- Where it goes: on the sawn inner end of a drone's arm tube, where the speed controllers' leads enter.
- What it does: keeps the leads off the cut metal edge while the arm folds.
- Tube end: 20 wide and 30 high outside, wall 1, outer corners R2.
- A core sits flush with the cut end. Its 6 mm upright web in the middle leaves a channel 6 wide and 20 high on each side, against the tube's side walls.
- Each channel holds two leads of 2.3 mm and one of 1.3. At assembly a plug of 5.2 x 10.2 has to pass through it.
- The arm swings between two flat plates, so the part must stay inside the tube's outline. It may stand up to 3 mm off the cut end.
- Needed: 600 a year.

Only the tube's side walls threaten the leads, because the core covers the top and bottom. The part can therefore be a flat rubber frame glued to the cut end.

Its opening is 17 x 20 mm. That hides the 1 mm wall and stands 0.5 mm further in, so a lead pulled sideways meets rubber first. The channel narrows to 5.5 mm there, and the 5.2 mm plug still passes.

Outside it is 20 x 29.6 with R2 corners, 0.4 mm lower than the tube, so it doesn't drag on the plates. Above and below the opening 4.8 mm of rubber remains, which gives the glue its area. The sides are only 1.5 mm wide.

EPDM sheet of 2 mm is soft on the leads and lasts outdoors. A flat outline needs no mould, so it is laser-cut.

The model, in build123d:

```python
"""Root grommet. Keeps the leads off the tube's cut edge."""

from build123d import *

ARM_W, ARM_H, ARM_WALL, ARM_CORNER = 20, 30, 1, 2
CHANNEL_H = 20  # a wire channel on each side of the insert, 6 wide and 5.5 at the grommet, passes a speed controller's XT30 plug (5.2 x 10.2)
GROMMET_T, GROMMET_LIP = 2, 0.5

with BuildPart() as grommet:
    with BuildSketch():
        RectangleRounded(ARM_W, ARM_H - 0.4, ARM_CORNER)
        RectangleRounded(ARM_W - 2 * (ARM_WALL + GROMMET_LIP), CHANNEL_H, 1, mode=Mode.SUBTRACT)
    extrude(amount=GROMMET_T)

result = grommet.part
```
